- Closes the top of a round robot base and ties together what stands in it. Datum: the base's centre, +y to the rear.
- Columns below and pillars above meet it at (±110, ±110), each with a 10 mm spigot 2.3 mm long.
- Four sprung guide posts end below it at (±137, ±48), with M5 threads. Two dampers with M5 studs stand at (±137, 0). The posts and dampers must find their own line before they are tightened.
- Springs push up with up to 89 N at each post, dampers with about 60 N. As a wheel drops again, its damper pulls down with about 120 N.
- A cable tube has a 37 mm spigot at (0, 160).
- A lidar 55 mm across rises through it at (0, −191) and is removed forwards.
- The skirt lies on top, with M4 screws at (±207, ±83.5). Its flat underside ends at radius 233 mm; a hollow at its front comes in to y = −222.
- 200 a year.

Everything here is a flat seat or a hole, so the part is one laser-cut sheet. In 5 mm aluminium it weighs 2.2 kg; 4 mm steel would weigh 5.1 kg. The posts themselves tie the plate down against their springs, so it needs little bending strength.

Five millimetres are also what the spigots need: two of 2.3 mm meet in each 10.3 mm hole without touching. The M4 threads for the skirt get seven turns.

Posts and dampers have 5.8 mm holes for M5, so each can shift 0.4 mm any way before its screw or nut is tightened.

The outline is a disc of 232 mm radius, which ends just before the skirt's inner edge curves down. The front is cut straight at y = −210, 12 mm behind the skirt's hollow. A 61 mm notch, open to the front, leaves 3 mm round the lidar and lets it out forwards.

The part in build123d (millimetres):

```python
"""Sensor plate."""

import math
from build123d import *

SKIRT_SCREW_R, SKIRT_SCREW_ANGLE = 223, 22
SENSOR_R, SENSOR_T, SENSOR_FRONT = 232, 5, 210
COLUMN_SPAN = 220
PILOT_HOLE = 10.3
TUBE_PILOT = 37
TUBE_Y = 160
TRACK = 360
AXLE_SHOULDER = 27
CARRIER_W = 32
POST_SPAN = 96
POST_HEAD_HOLE = 5.8
DAMPER_HOLE = 5.8  # wide, so that the rod finds its line before its nut is tightened
POST_X = TRACK / 2 - AXLE_SHOULDER - CARRIER_W / 2
LIDAR_D = 55
LIDAR_Y = -191


def sin(angle):
    return math.sin(math.radians(angle))


def cos(angle):
    return math.cos(math.radians(angle))


def grid(across, along, x=0, y=0):
    """The four corners of a rectangle about (x, y)."""
    return [(x + i * across / 2, y + j * along / 2) for i in (1, -1) for j in (-1, 1)]


COLUMNS = grid(COLUMN_SPAN, COLUMN_SPAN)
POSTS = grid(2 * POST_X, POST_SPAN)
DAMPERS = [(POST_X, 0), (-POST_X, 0)]
SKIRT_SCREWS = grid(2 * SKIRT_SCREW_R * cos(SKIRT_SCREW_ANGLE), 2 * SKIRT_SCREW_R * sin(SKIRT_SCREW_ANGLE))

with BuildPart() as plate:
    with BuildSketch() as outline:
        Circle(SENSOR_R)
        with Locations((0, -SENSOR_FRONT - 20)):  # clears the hollow at the skirt's front
            Rectangle(2 * SENSOR_R, 40, mode=Mode.SUBTRACT)
        with Locations((0, LIDAR_Y - 20)):
            SlotCenterToCenter(40, LIDAR_D + 6, rotation=90, mode=Mode.SUBTRACT)
        for d, points in ((PILOT_HOLE, COLUMNS), (4, SKIRT_SCREWS), (POST_HEAD_HOLE, POSTS), (DAMPER_HOLE, DAMPERS), (TUBE_PILOT + 0.3, [(0, TUBE_Y)])):
            with Locations(*points):
                Circle(d / 2, mode=Mode.SUBTRACT)
    extrude(amount=SENSOR_T)

result = plate.part
```
